Five motions cross a 1,000 mm wall by rotation, each on its own shaft; that makes 200 shafts a year. Distances are outward from each wall face, the same at both ends.

A lip seal for a 15 mm shaft runs from 237 to 244 mm, and a 6002 bearing from 245 to 254. A cable drum with a 15 mm bore follows, held by a 5 mm cross pin at 260 mm; the drum ends at 284.5. The cable pulls at 17 mm radius.

The shaft is pushed in lengthwise through seals that are already fitted, and must not nick them. It turns slowly to and fro with up to 9 N m. Lost motion at the drum should stay under 1 mm. One end is in a hot cell, and the seals can't be changed often.

Seals and bearings fix the diameter at 15 mm, so the questions are twist and surface. Between the pins there are 1,520 mm, and 9 N m wind the shaft up by 2.0°, or 0.6 mm at the drum. At the pin hole the stress is only about 19 MPa.

Hardened and ground shafting already has the roundness and finish that a lip seal wants, so I saw it to length and add hard chrome against wear. It is 1,566 mm long and ends 1.5 mm inside each drum.

The rest is there to protect the seals during fitting. Each end has a ground lead-in, 3 mm long and 1 mm deep, which brings the end down to 13 mm. A lip for a 15 mm shaft is only about 14 mm wide when free: with a lead-in 0.45 mm deep the end would still be 14.1 mm across, and the lip could catch on its edge. The 5 mm cross holes, 23 mm from the ends, are countersunk on both sides, so no sharp edge passes under the lip.

The part in CadQuery (millimetres):

```python
"""Transfer shaft. It lies along z and starts at one end; the wall's faces are at z = 283 and z = 1283."""

import cadquery as cq

WALL = 1000  # thickness of the shielding wall
SHAFT_D = 15
SHAFT_END = 283
DRUM_PIN_AT = 260
SEAL_LEAD = (1, 3)  # height, length: the end is narrower than a seal's free lip


def sealed_shaft(d, length):
    """Ground shafting with a lead-in at each end."""
    r, (high, long) = d / 2 - 0.005, SEAL_LEAD
    return (
        cq.Workplane("XZ")
        .polyline([(0, 0), (r - high, 0), (r, long), (r, length - long), (r - high, length), (0, length)])
        .close()
        .revolve(360, (0, 0, 0), (0, 1, 0))
    )


def pin_hole(d, depth, lead=0.5):
    """A through bore along y with a lead-in chamfer at each mouth, as a solid to cut."""
    r, end = d / 2, depth / 2
    return (
        cq.Workplane("XY")
        .polyline([(0, -end), (r + lead, -end), (r, lead - end), (r, end - lead), (r + lead, end), (0, end)])
        .close()
        .revolve(360, (0, 0, 0), (0, 1, 0))
    )


def make_transfer_shaft():  # the pins' holes are countersunk, so that they don't cut the seals
    length, pin = WALL + 2 * SHAFT_END, SHAFT_END - DRUM_PIN_AT
    shaft = sealed_shaft(SHAFT_D, length)
    hole = pin_hole(5, SHAFT_D, lead=0.8)
    for z in (pin, length - pin):
        shaft = shaft.cut(hole.translate((0, 0, z)))
    return shaft


result = make_transfer_shaft()
```
